Live 4.83 mm shanks pass through two earthed steel plates in a vacuum ion source. One design of insulator, used in pairs from both sides of each plate, must serve both.

- Plate A: 2 mm thick at the holes, which are 9.2 mm wide. Here the pair must slide 0.8 mm each way and never be clamped to the plate.
- Plate B: 2.5 mm thick, 7.8 mm holes. Here the pair must grip the plate.
- Live hexagons, up to 11 mm across corners, bear on the outer faces. Disc springs, 10 mm across, load each pair with up to 330 N.
- With all play to one side, shank and plate stay at least 1 mm apart.
- 170 V in service; 500 V DC test, cold.
- The source's case reaches about 460 °C. Polymers are not allowed.
- Three shanks in each plate make 1,800 pieces a year.

The neck's length lets one piece do both jobs. Two 1.1 mm necks make 2.2 mm. In the 2 mm plate they meet first and leave 0.2 mm of end play, so the pair slides. In the 2.5 mm plate they stay 0.3 mm apart, and the flanges grip.

The neck is 7.6 mm across, which gives 0.8 mm of float in one hole and 0.1 mm in the other. With a 5.1 mm bore and all play to one side, the shank still stands about 1.2 mm from either plate. The flange, 12 mm across and 2.5 mm high, reaches past the hexagons' corners.

Alumina insulates at this heat and is strong in compression. Neck to neck, 330 N / 24.9 mm² = 13 N/mm².

At 1,800 a year a pressing die is worthwhile. The shape has no undercut, so it leaves the die straight. It is then fired, and its faces are ground.

The part in FreeCAD (millimetres):

```python
"""Short insulator."""

import FreeCAD as App
import Part
from FreeCAD import Vector

EDGE = 0.4  # broken edges
INSULATOR_D = 12
INSULATOR_BORE = 5.1
INSULATOR_NECK = 7.6
SHORT = 2.5
SHORT_NECK = 1.1

height = SHORT
neck = SHORT_NECK

insulator = Part.makeCylinder(INSULATOR_D / 2, height)
insulator = insulator.fuse(Part.makeCylinder(INSULATOR_NECK / 2, neck, Vector(0, 0, -neck)))
insulator = insulator.cut(Part.makeCylinder(INSULATOR_BORE / 2, neck + height, Vector(0, 0, -neck)))
insulator = insulator.removeSplitter()

rims = [e for e in insulator.Edges
        if isinstance(e.Curve, Part.Circle) and abs(e.Curve.Radius - INSULATOR_D / 2) < 0.001]
insulator = insulator.makeChamfer(EDGE, rims)

result = insulator
Part.show(result)
```
